- Frame of a 300 mm servo slide; 504 mm long, 3,000 a year. Heights are from the mounting face, widths from the centre line.
- Holds two hardened rails, 9.5 h6 wide, 5.5 thick and 480 long, centred at height 34, with their faces at ±42.5.
- The slider between them is 82 wide and reaches down to 22. Its wings pass over at height 50, out to ±52.
- Each end takes a casting: M5 bolts at (±51.5, 40.5) and (±49.5, 10), and 4 mm pins at (±21.5, 11.5).
- Machine frame: M8 bolts from above at ±35, at 27, 177, 327 and 477 mm along. Two 8 mm pins locate the base, both at 35 on the same side, at 102 and 402 mm along. Some frames can only be bolted from below.
- Cable clips fix anywhere along both sides with M4 square nuts, 7 wide and 2.2 thick.
- Worst loads: yaw pushes each rail outward with 1,160 N over 62 mm; roll puts 970 N up or down on each over 125 mm.
- One person lifts the whole slide, so weight counts.

A constant section over 504 mm, 3,000 times a year, suits an extruded 6063-T6 profile, milled and then anodised. The die gives the T-slots, three hollows in the floor and two mounting pads with 1 mm of relief between them.

The rail grooves are milled 9.45 wide and 5 deep, so each rail presses in and stands 0.5 proud. Sideways load at height 34 bends the wall about the floor at 20.5. There, behind the T-slot, it is 12.5 thick: 1,160 × 13.5 / (62 × 12.5² / 6) = 10 MPa.

M8 heads sink through 15 mm bores to a seat 8 mm above the mounting face, and end below the floor. Eight M6 threads at ±50 serve from below. Two 8 mm holes take locating pins. The end pins sit in the solid webs between the hollows.

CAD program (CadQuery, mm):

```python
"""Base. Its section lies in XY, with the mounting face at Y = 0, and its length runs along Z.

So heights, whose names end in _Z, are Y here, and places along the base, whose names end in _Y, are Z.
"""

import math
import cadquery as cq

STOCK = 0.5  # left on castings and profiles where they are machined
TAP_DRILL = {3: 2.5, 4: 3.3, 5: 4.2, 6: 5, 8: 6.8}
POINT = 140  # drill point angle
MOUTH = 0.3  # chamfer at tapped and reamed holes
BASE_L, BASE_HALF, BASE_H = 504, 60, 47.5
WALL_IN, WALL_OUT, WALL_FLAT, SHOULDER_Z = 43, 58.5, 49, 44
FLOOR_Z, TROUGH_X = 20.5, 27
SLOT_Z, SLOT_MOUTH, SLOT_W, SLOT_LIP, SLOT_DEPTH = 18.5, 4.3, 7.3, 1.5, 4.5  # T-slot for DIN 562 M4 nuts
PAD_X = (25, 54)  # mounting pads
CAVITIES = [(-35, 18), (0, 32), (35, 18)]  # middle and width of the floor's hollows
CAVITY_Z, CAVITY_H = 11.5, 6
MOUNT_X, MOUNT_PITCH, MOUNT_D, MOUNT_BORE = 35, 150, 9, 15  # for ISO 4762 M8 bolts
MOUNT_Y = [BASE_L / 2 + k * MOUNT_PITCH for k in (1.5, 0.5, -0.5, -1.5)]
UNDER_X, UNDER_THREAD = 50, (6, 12, 15)  # for M6 bolts from below, which need no cover off
MOUNT_PIN_D, MOUNT_PIN_Y = 8, [BASE_L / 2 + s * MOUNT_PITCH for s in (-1, 1)]  # 8 H7 for ISO 2338 pins
END_BOLTS = [(s * x, z) for x, z in ((51.5, 40.5), (49.5, 10)) for s in (-1, 1)]
END_THREAD = (5, 13, 16)  # size, tapped, drilled
DOWELS = [(s * 21.5, CAVITY_Z) for s in (-1, 1)]
DOWEL_D = 4
DOWEL_IN = 6
DOWEL_PRESS = 0.02
RAIL_W, RAIL_T, RAIL_Z, RAIL_PROUD, RAIL_PRESS = 9.5, 5.5, 34, 0.5, 0.05  # a rail's width is ground to h6, and its groove's is gauged to H8


def symmetric(half):
    """A face from the corners (x, y, radius) of its right half, bottom to top."""
    right = [c[:2] for c in half]
    left = [(-x, y) for x, y in reversed(right)]
    sketch = cq.Sketch().polygon([*left, *right, left[0]])
    for x, y, radius in (c for c in half if len(c) == 3):
        for s in (-1, 1):
            sketch = sketch.reset().vertices(cq.selectors.NearestToPointSelector((s * x, y, 0))).fillet(radius)
    return sketch.reset()


def lean(length, degrees):
    """What a draft gives over a length."""
    return length * math.tan(math.radians(degrees))


def tip(d):
    """The length of a drill's point."""
    return lean(d / 2, 90 - POINT / 2)


def turned(*corners):
    """A solid of revolution about Z from its corners (radius, z)."""
    return cq.Workplane("XZ").polyline(corners).close().revolve(360, (0, 0, 0), (0, 1, 0))


def blind(d, depth, core, drilled):
    """The room of a chamfered hole of size d that goes down -Z, with the drilled hole under it."""
    r, c = d / 2, core / 2
    return turned((0, 0), (r + MOUTH, 0), (r, -MOUTH), (r, -depth), (c, -depth), (c, tip(core) - drilled), (0, -drilled))


def tapped(size, depth, drilled):
    return blind(size, depth, TAP_DRILL[size], drilled)


def facing(at, way):
    """A place whose Z points the given way."""
    return cq.Location(cq.Plane(origin=at, normal=way))


def rail_groove(mouth, inward, stock):
    """The corners of a rail's groove, from below to above, with a lead-in at its mouth."""
    half, floor = (RAIL_W - RAIL_PRESS) / 2 - stock, mouth + inward * (RAIL_T - RAIL_PROUD - stock)
    lead = 0.4 + stock
    low = [(mouth, -half - lead), (mouth + inward * lead, -half), (floor, -half)]
    return [(x, RAIL_Z + y) for x, y in low] + [(x, RAIL_Z - y) for x, y in reversed(low)]


def base_section(stock=0):
    """The base's profile. With stock, as it leaves the die."""
    lip, back = BASE_HALF - SLOT_LIP, BASE_HALF - SLOT_DEPTH
    slot = [(BASE_HALF, -SLOT_MOUTH / 2, 0.4), (lip, -SLOT_MOUTH / 2, 0.4), (lip, -SLOT_W / 2, 0.4), (back, -SLOT_W / 2, 0.4)]
    return symmetric([
        (PAD_X[0] - 1, 1), (PAD_X[0] + stock, -stock), (PAD_X[1] - stock, -stock), (PAD_X[1] + 1, 1), (56, 1, 1), (BASE_HALF, 6.5, 1),
        *[(x, SLOT_Z + y, r) for x, y, r in slot], *[(x, SLOT_Z - y, r) for x, y, r in reversed(slot)],
        (BASE_HALF, 23), (WALL_OUT, 33), (WALL_OUT, SHOULDER_Z, 1), (WALL_FLAT, BASE_H), (WALL_IN, BASE_H, 0.5),
        *reversed(rail_groove(WALL_IN, 1, stock)),
        (WALL_IN, FLOOR_Z, 1), (TROUGH_X, FLOOR_Z), (TROUGH_X - 1, FLOOR_Z + 0.5)])


base = cq.Workplane("XY").placeSketch(base_section()).extrude(BASE_L)
for x, width in CAVITIES:
    base = base.cut(
        cq.Workplane("XY").center(x, CAVITY_Z).rect(width, CAVITY_H).extrude(BASE_L).edges("|Z").fillet(1.5))

mounts = (
    cq.Workplane("XZ", origin=(0, CAVITY_Z - CAVITY_H / 2 - STOCK, 0))
    .pushPoints([(s * MOUNT_X, y) for s in (-1, 1) for y in MOUNT_Y]))
base = base.cut(mounts.circle(MOUNT_BORE / 2).extrude(-FLOOR_Z))
base = base.cut(mounts.circle(MOUNT_D / 2).extrude(FLOOR_Z / 2, both=True))

under = tapped(*UNDER_THREAD).val()
for s in (-1, 1):
    for y in MOUNT_Y:
        base = base.cut(cq.Workplane(obj=under.moved(facing((s * UNDER_X, 0, y), (0, -1, 0)))))

base = (
    base.copyWorkplane(cq.Workplane("XZ"))
    .pushPoints([(MOUNT_X, y) for y in MOUNT_PIN_Y])
    .cskHole(MOUNT_PIN_D, MOUNT_PIN_D + 2 * MOUTH, 90, depth=CAVITY_Z))

end_thread = tapped(*END_THREAD).val()
dowel = blind(DOWEL_D - DOWEL_PRESS, DOWEL_IN, DOWEL_D - 0.2, DOWEL_IN + tip(DOWEL_D)).val()
for end, way in ((0, -1), (BASE_L, 1)):
    for hole, places in ((end_thread, END_BOLTS), (dowel, DOWELS)):
        for x, z in places:
            base = base.cut(cq.Workplane(obj=hole.moved(facing((x, z, end), (0, 0, way)))))

result = base
```
